- Job: the floor for the electronics in the middle of a small unmanned aircraft's round body.
- Datum: x from the centreline, y aft from the nose, z up from the body's axis, in mm. The floor's mid-plane is at z = −46.5.
- It spans two 4 mm thick cross frames centred at y = 470 and y = 690. Each has two slots, 30.2 wide and 3.2 high, at x = ±60.
- On top: a cradle (x ±47, y 507 to 573, then x ±21 to y 661) over a 68 x 42 air opening at y = 540; a receiver and a logger near x = ±78, y = 640; two small units near x = ±80, y = 520.
- A cable loom rises at y = 492, within x = ±50. Thick motor leads pass outside x = ±130.
- Load: 1 kg, payload included, at y = 640 and 4 g.
- Dry, indoors air. Two a year.

The floor has to tie two frames together, hold light units and let cables past. Laser-cut 3 mm birch plywood does this without tooling.

The plate is 220 wide, so the motor leads rise freely beside it. It is 216 long, which just fills the gap between the frames. Two 30 mm tabs at each end enter the slots by 3.9 mm, so they stay just under flush with the far face.

A 100 x 18 slot at y = 492 passes the loom. The 68 x 42 opening lies under the cradle's window. Four more openings save weight where no unit stands, and a solid strip 52 mm wide is left for the cradle's narrow part.

The weakest section is near y = 597, where 80 mm of width remains. The load is 39 N, of which the front frame carries 8.7 N: 8.7 × 125 / (80 × 3² / 6) = 9 MPa, which birch plywood bears easily. All cut-outs have round corners.

CAD program (CadQuery, mm):

```python
"""Deck. x and y are the body's; z = 0 is the deck's mid-plane, which lies at z = -46.5 in the body."""

import cadquery as cq

PLY = 4
THIN_PLY = 3
PLAY = 0.2
MIDDLE_FRAME_Y = 470
FRONT_WING_FRAME_Y = 690
DECK_W = 220
TAB = 30
TAB_X = 60
DECK_SLOT_Y = 492
BOARD_Y = 540


def deck_blank(y0, y1, width, tab_x):
    """A deck between two frames, with a pair of tabs through each."""
    y = (y0 + y1) / 2
    tabs = (
        cq.Workplane("XY")
        .pushPoints([(tab_x, y), (-tab_x, y)])
        .box(TAB, y1 - y0 + PLY - PLAY, THIN_PLY)
    )
    return cq.Workplane("XY").center(0, y).box(width, y1 - y0 - PLY, THIN_PLY).union(tabs)


def windows(points, width, height, radius):
    """Cutters for windows with rounded corners."""
    return (
        cq.Workplane("XY")
        .pushPoints(points)
        .box(width, height, THIN_PLY)
        .edges("|Z")
        .fillet(radius)
    )


result = (
    deck_blank(MIDDLE_FRAME_Y, FRONT_WING_FRAME_Y, DECK_W, TAB_X)
    .cut(windows([(0, BOARD_Y)], 68, 42, 8))
    .cut(windows([(80, 576), (-80, 576)], 42, 62, 10))
    .cut(windows([(40, 630), (-40, 630)], 28, 90, 10))
    .cut(
        cq.Workplane("XY")
        .center(0, DECK_SLOT_Y)
        .slot2D(100, 18)
        .extrude(THIN_PLY / 2, both=True)
    )
)
```
